- Nine of these in a 9-way D socket each grip one round pin, 1.0 mm across, and carry its signal: 15 V at most, a few milliamperes.
- Datum: flange front. A fully mated pin's tip stands 1.0 ahead of it.
- Rows 2.84 apart, pitch 2.77, staggered by half a pitch.
- Room ahead ends at 5.2, where the insulator's entry hole begins.
- A retainer takes the tail; its face is 2.4 behind the datum and its back 5.6 behind. The contact must be stopped against push and pull there, up to 3.3 N.
- A 0.9 mm wire is soldered on behind the retainer.
- The nine together may have to hold a 50 g adapter on a port by friction.
- 300 matings indoors.
- 1.8 million a year, at low cost.

At 1.8 million a year the contact should leave the press in its final shape, so it is a flat fork blanked from 0.4 mm phosphor bronze, tumbled, and flashed with gold over nickel.

The tines are 0.5 wide and 6.0 long from root to contact point, which lies 4.4 ahead of the datum; the pin passes it by 3.4. The gap there is about 0.62, so a pin opens each tine by 0.19. That gives 3EI x 0.19/L³ = 1.2 N at 0.4% strain, close to what hard bronze bears, so the life needs a test. With friction of 0.2, nine contacts hold about 4 N, against 0.5 N of weight.

A shoulder 3.3 wide stops the fork both ways. It is wider than the pitch, so the blade stands across the rows, where the stagger lets neighbours pass. The 1.8 tail runs to 8.3 and ends in a notch, 1.0 x 2.3, for the wire.

The model, in CadQuery:

```python
"""Socket contact."""

import cadquery as cq

SPLIT = 2.4
TAIL_END = 8.3
COLLAR_L = 0.6
CUP_BORE = 1
CUP_DEPTH = 2.3
FORK_T, FORK_W, FORK_SHOULDER, FORK_TAIL, FORK_R = 0.4, 2.1, 3.3, 1.8, 0.12
FORK_TIP, FORK_ROOT, FORK_SLOT, FORK_GAP, FORK_MOUTH, FORK_LEAD = 5.1, -1.6, 1.1, 0.6, 1.3, 0.7


def fork_outline():
    """The socket contact as (across, along): solder notch, tail, shoulder, tine with its lead-in and contact point."""
    half = [(CUP_BORE / 2, CUP_DEPTH - TAIL_END), (CUP_BORE / 2, -TAIL_END), (FORK_TAIL / 2, -TAIL_END), (FORK_TAIL / 2, -SPLIT),
            (FORK_SHOULDER / 2, -SPLIT), (FORK_SHOULDER / 2, COLLAR_L - SPLIT), (FORK_W / 2, COLLAR_L - SPLIT), (FORK_W / 2, FORK_TIP),
            (FORK_MOUTH / 2, FORK_TIP), (FORK_GAP / 2, FORK_TIP - FORK_LEAD), (FORK_SLOT / 2, FORK_TIP - 2 * FORK_LEAD), (FORK_SLOT / 2, FORK_ROOT)]
    return half + [(-u, v) for u, v in half[::-1]]


fork = (
    cq.Workplane("YZ")
    .polyline(fork_outline())
    .close()
    .extrude(FORK_T / 2, both=True)
    .edges("|X")
    .fillet(FORK_R)
)

result = fork
```
